Body of a two-jaw air gripper. Datum: middle of the piston line, X along it, Z up, front toward -Y. Sizes in mm.
- Two opposed pistons in a 30 cylinder, 7 bar. Caps 31.96 x 5 seat at X ±43, each behind a 33 circlip.
- Jaw shafts pass right through at Y ±15.35, Z ±22, in eight bushes 15.9 x 9.5. Closed jaws stand at X ±56.
- Between the upper shafts: pinion 22 x 7 from Z 19.5, on a 6 mm pin from Z 16.8 to 30.8, loaded, when one jaw is stopped, with 880 N in closing and 990 N in opening. Its cover, 23.96 x 4, seats at Z 28.5 behind a 24 circlip.
- Plate below at Z -32: M6 at X ±12, ±30; 6 mm dowels at X ±44.
- Front M5 air ports: opening at X 0, Z -1.5; closing at X -40.5, Z 11, feeding both rod sides.
- Front sensor brackets: M3 at X 4.5 and 39, Z -20. Below them the +X jaw's sensor target, Z -31 to -25.5, slides past with its back at Y -28.5.
- 400 a year, dusty cells.

Everything that must line up runs along X, so the cylinder and four guide bores go right through a 6061-T6 block in one set-up. At 102 mm long it spreads the bushes as far as the closed jaws allow, with 5 mm to each.

Height and width follow from the bores: 3.9 mm of metal between cylinder and guides, 1.5 mm at the circlip grooves, and 2.1 mm below the lower guides. A 4.5 mm gallery from end to end joins both rod sides to the closing port; balls plug its ends and the second cross hole.

The pinion's pocket is cut from the top and opens into the upper guide bores. Its pin hole stops 1.8 mm above the cylinder. There the pin bears with over half of 990 N on 6 x 1.9 mm, some 50 MPa.

Tapered lead-ins of 20° squeeze the O-rings into cylinder, cap seats and cover bore. One locating hole underneath is a slot, so two dowels cannot bind.

CAD program (build123d, mm):

```python
"""Gripper body. The origin lies on the piston line, between the pistons."""

import math
from build123d import *

PITCH = {2.5: 0.45, 3: 0.5, 5: 0.8, 6: 1, 10: 1.5}
DRILL_POINT = 0.3  # height of a 118 degree point per diameter
LEAD_IN = 0.5
EDGE_BREAK = 0.3  # on cut edges that a hand meets
RAMP_ANGLE, RAMP_RISE = 20, 0.4  # lead-in for an O-ring to ISO 3601-2: its mouth is wider than the ring, and its edges are stoned round
WAY_D = 4.5
BALL_SEAT_D = 4.97
BALL_SEAT_L = 3.8
CLIP_GROOVE_W = 1.3
DOWEL_DEPTH = 9
DOWEL_SLIP_D = 6.02
DOWEL_SLOT = 1  # the second slip hole of a pair is so much longer toward the first
BODY_L, BODY_W, BODY_H, BODY_UNDER = 102, 57, 67, 32
BODY_OVER = BODY_H - BODY_UNDER
CYLINDER_D, SEAT_D, SEAT_X = 30, 32, 43
CLIP_BORE_D, CLIP_GROOVE_D = 33, 34.7  # DIN 472 33; the cap's O-ring passes this bore and its groove without touching
MOUNT_SCREWS = [(x, 0) for x in (-30, -12, 12, 30)]
MOUNT_DOWELS = [(-44, 0), (44, 0)]
MOUNT_THREAD = 11.5
OPEN_PORT = (0, -1.5)
CLOSE_PORT, PLUGGED_PORT = (-40.5, 11), (40.5, 11)
FEED_D = 2.5
FITTING_THREAD = 5.5
GALLERY = (-20.5, CLOSE_PORT[1])  # an air drilling from end to end, which joins both rod sides
PLUG_SEAT_D = 3.97
PLUG_SEAT_L = 4
STEP_Z, STEP_DEPTH = -15.5, 0.5  # the brackets bear against this step; the target passes below it
SCALLOP_L, SCALLOP_W, SCALLOP_DEPTH = 46, 8, 1.2  # relief on both top edges
SCALLOP_R = (SCALLOP_L**2 / 4 + SCALLOP_DEPTH**2) / (2 * SCALLOP_DEPTH)
OIL_HOLE_D, OIL_HOLE_X = 1.2, 36
IDLER_MODULE = 1
IDLER_TEETH = 20
IDLER_R = IDLER_MODULE * IDLER_TEETH / 2
GUIDE_D = 12.7
SHAFT_PITCH_LINE = GUIDE_D / 2 - IDLER_MODULE
SHAFT_Y, SHAFT_Z = IDLER_R + SHAFT_PITCH_LINE, 22
SHAFTS = [(y, z) for y in (-SHAFT_Y, SHAFT_Y) for z in (-SHAFT_Z, SHAFT_Z)]
BUSH_D = 15.875
IDLER_POCKET_D = 22.6
IDLER_FLOOR = 19.3
IDLER_PIN_Z = 16.8
GEAR_COVER_D, GEAR_COVER_Z, GEAR_COVER_T, GEAR_GROOVE_D = 24, 28.5, 4, 25.2
GEAR_RAMP_RISE = 0.35  # one lead-in at the mouth, and one below the circlip's groove
CYL_CAP_T = 5
CLIP_X = SEAT_X + CYL_CAP_T
BRACKET_H = 9
BRACKET_Z = STEP_Z - BRACKET_H / 2
BRACKET_SCREWS = [(4.5, BRACKET_Z), (39, BRACKET_Z)]
ON_FLOOR = (Align.CENTER, Align.CENTER, Align.MIN)
HANGING = (Align.CENTER, Align.CENTER, Align.MAX)
OUTWARD = {"+X": (1, 0, 0), "-X": (-1, 0, 0), "+Y": (0, 1, 0), "-Y": (0, -1, 0), "+Z": (0, 0, 1), "-Z": (0, 0, -1)}


def spots(side, level, points):
    """Places on the face that looks toward side, at that level; points are in the other two axes, in the order x, y, z."""
    k = "XYZ".index(side[1])
    return [Plane(origin=(*p[:k], level, *p[k:]), z_dir=OUTWARD[side]).location for p in points]


def bore(places, d, depth, lead=0):
    """Flat-bottomed holes, with a chamfer at the mouth."""
    with Locations(*places):
        Cylinder(d / 2, depth, align=HANGING, mode=Mode.SUBTRACT)
        if lead:
            Cone(d / 2, d / 2 + lead, lead, align=HANGING, mode=Mode.SUBTRACT)


def ramp_length(rise):
    return rise / math.tan(math.radians(RAMP_ANGLE))


def ramp(places, d, rise=RAMP_RISE):
    """The lead-in that squeezes an O-ring into a bore."""
    with Locations(*places):
        Cone(d / 2, d / 2 + rise, ramp_length(rise), align=HANGING, mode=Mode.SUBTRACT)


def drilled(places, d, depth, lead=0):
    """Blind holes that end in the drill's point."""
    bore(places, d, depth, lead)
    with Locations(*[place * Pos(0, 0, -depth) for place in places]):
        Cone(0, d / 2, DRILL_POINT * d, align=HANGING, mode=Mode.SUBTRACT)


def core_depth(d, thread, pitch=None):
    return thread + 1.75 * (pitch or PITCH[d])


def tapped(places, d, thread):
    """Blind threads over their core holes."""
    drilled(places, d - PITCH[d], core_depth(d, thread))
    bore(places, d, thread)


def dowel_pair(level, points):
    """Slip holes for two dowels in an underside: a round one, and a slot that points to it."""
    drilled(spots("-Z", level, points[:1]), DOWEL_SLIP_D, DOWEL_DEPTH, 0.3)
    ends = dowel_slot_ends(points)
    with BuildSketch(Plane.XY.offset(level)) as slot:
        SlotCenterPoint(points[1], ends[0], DOWEL_SLIP_D)
    extrude(slot.sketch, amount=DOWEL_DEPTH, mode=Mode.SUBTRACT)
    with BuildSketch(Plane.XY.offset(level)) as mouth:
        SlotCenterPoint(points[1], ends[0], DOWEL_SLIP_D + 0.6)
    extrude(mouth.sketch, amount=0.3, taper=45, mode=Mode.SUBTRACT)


def dowel_slot_ends(points):
    share = DOWEL_SLOT / 2 / math.dist(*points)
    return [tuple(b + way * share * (b - a) for a, b in zip(*points)) for way in (-1, 1)]


end, front = BODY_L / 2, -BODY_W / 2
with BuildPart() as body:
    with Locations((0, 0, -BODY_UNDER)):
        Box(BODY_L, BODY_W, BODY_H, align=ON_FLOOR)
    chamfer(body.edges(), EDGE_BREAK)
    with Locations((0, front, STEP_Z)):
        Box(BODY_L, 2 * STEP_DEPTH, BODY_H, align=HANGING, mode=Mode.SUBTRACT)
    step = body.faces().filter_by(Axis.Y).sort_by(Axis.Y)[1]
    chamfer([edge for edge in step.edges() if edge.center().Z < STEP_Z - 1], EDGE_BREAK)
    for way in (-1, 1):
        with BuildSketch(Plane.XZ.offset(way * front)):
            with Locations((0, BODY_OVER - SCALLOP_DEPTH + SCALLOP_R)):
                Circle(SCALLOP_R)
        extrude(amount=2 * SCALLOP_W, dir=(0, way * -SCALLOP_W, SCALLOP_DEPTH), mode=Mode.SUBTRACT)
    # Cylinder, cap seats, guide bores and the air gallery
    bore(spots("+X", end, [(0, 0)]), CYLINDER_D, BODY_L)
    bore(spots("+X", end, [GALLERY]), WAY_D, BODY_L)
    for side, way in (("+X", 1), ("-X", -1)):
        bore(spots(side, way * end, SHAFTS), BUSH_D, end, LEAD_IN)
        bore(spots(side, way * end, [(0, 0)]), SEAT_D, end - SEAT_X)
        bore(spots(side, way * end, [(0, 0)]), CLIP_BORE_D, end - CLIP_X, EDGE_BREAK)
        bore(spots(side, way * (CLIP_X + CLIP_GROOVE_W), [(0, 0)]), CLIP_GROOVE_D, CLIP_GROOVE_W)
        ramp(spots(side, way * CLIP_X, [(0, 0)]), SEAT_D)
        ramp(spots(side, way * SEAT_X, [(0, 0)]), CYLINDER_D)
        bore(spots(side, way * end, [GALLERY]), BALL_SEAT_D, BALL_SEAT_L)
    # Pinion pocket and oil holes
    top = spots("+Z", BODY_OVER, [(0, 0)])
    bore(top, GEAR_COVER_D, BODY_OVER - GEAR_COVER_Z)
    bore(top, IDLER_POCKET_D, BODY_OVER - IDLER_FLOOR)
    bore(spots("+Z", IDLER_FLOOR, [(0, 0)]), DOWEL_SLIP_D, IDLER_FLOOR - IDLER_PIN_Z)
    bore(spots("+Z", GEAR_COVER_Z + GEAR_COVER_T + CLIP_GROOVE_W, [(0, 0)]), GEAR_GROOVE_D, CLIP_GROOVE_W)
    ramp(top + spots("+Z", GEAR_COVER_Z + GEAR_COVER_T, [(0, 0)]), GEAR_COVER_D, GEAR_RAMP_RISE)
    bore(spots("+Z", BODY_OVER, [(x, y) for x in (-OIL_HOLE_X, OIL_HOLE_X) for y in (-SHAFT_Y, SHAFT_Y)]), OIL_HOLE_D, BODY_OVER - SHAFT_Z)
    # Ports and bracket threads; each port's edge in the cylinder is stoned round, since the piston's O-ring passes it on its way in
    bore(spots("-Y", front, [OPEN_PORT, CLOSE_PORT, PLUGGED_PORT]), FEED_D, BODY_W / 2 - 7)
    tapped(spots("-Y", front, [OPEN_PORT, CLOSE_PORT]), 5, FITTING_THREAD)
    bore(spots("-Y", front, [PLUGGED_PORT]), PLUG_SEAT_D, PLUG_SEAT_L)
    bore(spots("-Y", front, BRACKET_SCREWS), 3, BODY_W / 2 - SHAFT_Y)
    # Mounting face
    tapped(spots("-Z", -BODY_UNDER, MOUNT_SCREWS), 6, MOUNT_THREAD)
    dowel_pair(-BODY_UNDER, MOUNT_DOWELS)

result = body.part
```
